Our bag gripper has two claws, each a row of seven of these. They pass between conveyor rollers, through gaps of 12 mm, and close under a 50 kg bag. Fourteen to a robot makes 8,400 a year.

Datum is the claw's 25 mm shaft; x points outward from the bag, y up. A 12 mm rod at (48, −150) ties the row together. Shaft and rod are stainless steel, and each finger is fixed to both for good.

When shut, the bag's side bulges to x = 15 between y = −100 and −215, and its underside lies 240 to 255 mm below the shaft. The finger should reach at least 130 mm inward under it and go no deeper than 275 mm. At 2 g the bag puts 70 N on each finger, and the gripper's press, which holds the bag down from above with 483 N, adds 35 N; together they act about 60 mm inward of the shaft. Bags are paper or woven plastic and must not be cut. Feed and fertiliser dust stick to everything.

The 12 mm gap sets the thickness: an 8 mm plate passes with 2 mm on each side. Fertiliser dust and the welds to a stainless shaft call for 304. The outline is laser-cut, and tumbling takes off the sharp edges that would slit a bag.

The shank bows outward round the bag, then turns under it in a tine that tapers to a 4 mm radius at (−142, −260), thin enough to slide in.

The tie rod's hole is the weak place. The shank is 27 mm wide there, less 12.4 mm, and 105 N on a lever of 108 mm give about 14 MPa. If one finger caught its claw's whole share, 735 N, it would see some 95 MPa and still spring back.

Both holes are 0.4 mm over size, so seven fingers thread onto shaft and rod in the welding jig.

The model, in CadQuery:

```python
"""Finger."""

import math
import cadquery as cq

CUT_PLAY = 0.4


def polar(r, angle, x=0, y=0):
    return x + r * math.cos(math.radians(angle)), y + r * math.sin(math.radians(angle))


def belt(wheels):
    """The outline that wraps the circles (x, y, r) anticlockwise; a negative r is a hollow curve."""
    pairs = list(zip(wheels, wheels[1:] + wheels[:1]))
    normals = [math.degrees(math.atan2(b[1] - a[1], b[0] - a[0]) - math.acos((a[2] - b[2]) / math.dist(a[:2], b[:2]))) for a, b in pairs]
    x, y, r = wheels[0]
    outline = cq.Workplane("XY").moveTo(*polar(r, normals[-1], x, y))
    for k, (a, b) in enumerate(pairs):
        way = math.copysign(1, a[2])
        sweep = way * (way * (normals[k] - normals[k - 1]) % 360)
        middle, end = [polar(a[2], normals[k - 1] + sweep * f, *a[:2]) for f in (0.5, 1)]
        outline = outline.threePointArc(middle, end).lineTo(*polar(b[2], normals[k], *b[:2]))
    return outline.close()


JAW_SHAFT = 25
FINGER_T = 8
TIE_ROD = 12
KNEE, HEEL, TIP = (48, -150), (22, -250), (-142, -260)

result = (
    belt([(0, 0, 24), (KNEE[0] - 33, KNEE[1], -20), (HEEL[0] - 25, HEEL[1] + 31, -20), (*TIP, 4), (*HEEL, 13), (*KNEE, 14)])
    .moveTo(0, 0)
    .circle((JAW_SHAFT + CUT_PLAY) / 2)
    .moveTo(*KNEE)
    .circle((TIE_ROD + CUT_PLAY) / 2)
    .extrude(FINGER_T)
)
```
